Lines and weed that slide aft along our underwater vehicle catch where the port bow plane leaves the hull. Design the guard that sheds them ahead of that root.

Datum: the point on the flat hull side where the plane's axis crosses it; x outboard, y aft, z up.
- Fixing points: M6 threads in a frame behind the 6 mm skin, at y -375, z +120 and -50. Screws should enter the frame by 16 mm. The skin's holes are 7.5.
- The plane's inner end is at x 95, its leading edge at y -89. Its 60 mm hub is exposed from x 20.
- A 20 mm thick strip continues aft from y -190, between z -120 and -100, and is 80 wide there. Meet its outer edge, and stay ahead of it.
- Ahead of y -394 the skin is the nose's, and curves inboard: by 2 mm at y -410 and 4 mm at y -425.

Sea water passes at up to 3 m/s. We need 2 a year.

The guard has to lead a line from the skin out to x 80 before it reaches the hub. That takes a wedge curved in two views, and two a year won't pay for a mould, so it is sintered in PA12 and painted.

It is 243 long and 305 high. The front edge is 2 thick; the face climbs to 63 within 67 mm, then eases to 80 at the strip. Both bends are rounded at 40 so that nothing snags on them. Seen from the side, the rear edge leans forward as it rises, so a line can slide up and off.

Two edges need care, or they would catch a line themselves:
- Ahead of y -394 the back follows the nose. A flat back would leave the front edge 4 mm off the skin and its corner 10 mm out. The face runs on forward at the same slope to y -434. There the nose's curve, carried on, is 5.3 inboard, and the edge is 2 thick.
- The foot is at z -120, level with the strip's underside. At z -115 it would leave 5 mm of the strip's front face bare below it.

Water load is small: 4.6 kPa x 0.305 x 0.08 m = 112 N. Two M6 x 40 screws hold it. Their heads sit 18 mm from the skin in 11 mm bores, which leaves 40 - 18 - 6 = 16 mm in the frame. The block is hollowed from behind to walls of 12, with a boss of 25 round each screw. A plain pocket of 90 x 140 x 58 would leave it solid above, 135 high and nearly 80 thick, and such a lump distorts as it cools. The skin closes the hollow, so the rim has a 6 mm notch at the top to let air out, and another at the foot for water.

The part in OpenSCAD (millimetres):

```openscad
// Port root block. x is outboard, y aft and z up, as in the brief, but the brief's datum lies at (600, 1235, 580) here.
// The ledge is the strip that continues aft.

$fn = 96;
eps = 0.01;

HULL_W = 1200;
BLOCK_SCREW_Z = [700, 530];
LEDGE_Z = 460;
PLATE = 20;
NOSE_FRAME_Y = 850;
CLEARANCE = 6.6;  // M6
HEAD = 10;

BLOCK_SEAT = 18;  // from the skin to the heads of the root screws
WALL = 12;
BOSS_D = 25;
NOTCH = 6;

function unit(v) = v / norm(v);
function xy(p) = [p[0], p[1]];

// The outline through these corners, anticlockwise; a corner given as [x, y, r] is convex and rounded to r.
function rounded(corners) = let (n = len(corners)) [
    for (i = [0 : n - 1])
        let (q = corners[i], b = xy(q))
        each len(q) == 2 ? [b] :
            let (
                r = q[2],
                u = unit(xy(corners[(i + n - 1) % n]) - b),
                v = unit(xy(corners[(i + 1) % n]) - b),
                half = acos(u * v) / 2,
                centre = b + unit(u + v) * r / sin(half),
                start = atan2(-u[1], -u[0]) - 90,
                turn = 180 - 2 * half,
                steps = ceil($fn * turn / 360)
            )
            [for (k = [0 : steps]) let (t = start + turn * k / steps) centre + r * [cos(t), sin(t)]]
];

// Where the screws of the root block pass the skin, into the edge of the nose frame; z is outboard.
module root_screws() {
    for (z = BLOCK_SCREW_Z)
        translate([HULL_W / 2, NOSE_FRAME_Y + PLATE / 2, z])
            rotate([0, 90, 0])
                children();
}

// The guard's outside, closed by these corners of its back (outboard from the skin, y) and shrunk by a wall.
module wedge(back, wall = 0) {
    intersection() {
        translate([HULL_W / 2, 0, LEDGE_Z - 5])
            linear_extrude(320)
                offset(delta = -wall)
                    polygon(rounded(concat([[66, 868, 40], [80, 1000, 40], [80, 1045]], back)));
        rotate([90, 0, 90])
            linear_extrude(HULL_W)
                offset(delta = -wall)
                    polygon(rounded([
                        [800, 500], [900, LEDGE_Z, 50], [1044, LEDGE_Z], [1044, 490],
                        [1010, 620, 50], [905, 765, 50], [800, 765]
                    ]));
    }
}

module hollow() {
    difference() {
        wedge([[-40, 1045], [-40, 765.5]], wall = WALL);  // it reaches in past the skin, which leaves the back open
        // a boss stays round each screw
        root_screws()
            cylinder(d = BOSS_D, h = 160, center = true);
    }
}

difference() {
    wedge([[0, 1045], [0, 841], [-2, 825], [-4, 810], [-5.3, 801], [-3.3, 801]]);  // ahead of y 841 the back follows the nose
    hollow();

    root_screws() {
        translate([0, 0, -eps])
            cylinder(d = CLEARANCE, h = BLOCK_SEAT + 2 * eps);
        translate([0, 0, BLOCK_SEAT])
            cylinder(d = HEAD + 1, h = 80);
    }

    // notches in the rim, for air at the top and water at the foot
    for (p = [[870, 765], [960, LEDGE_Z]])
        translate([HULL_W / 2 - eps, p[0] - NOTCH / 2, p[1] - 2 * WALL])
            cube([NOTCH + eps, NOTCH, 4 * WALL]);
}
```
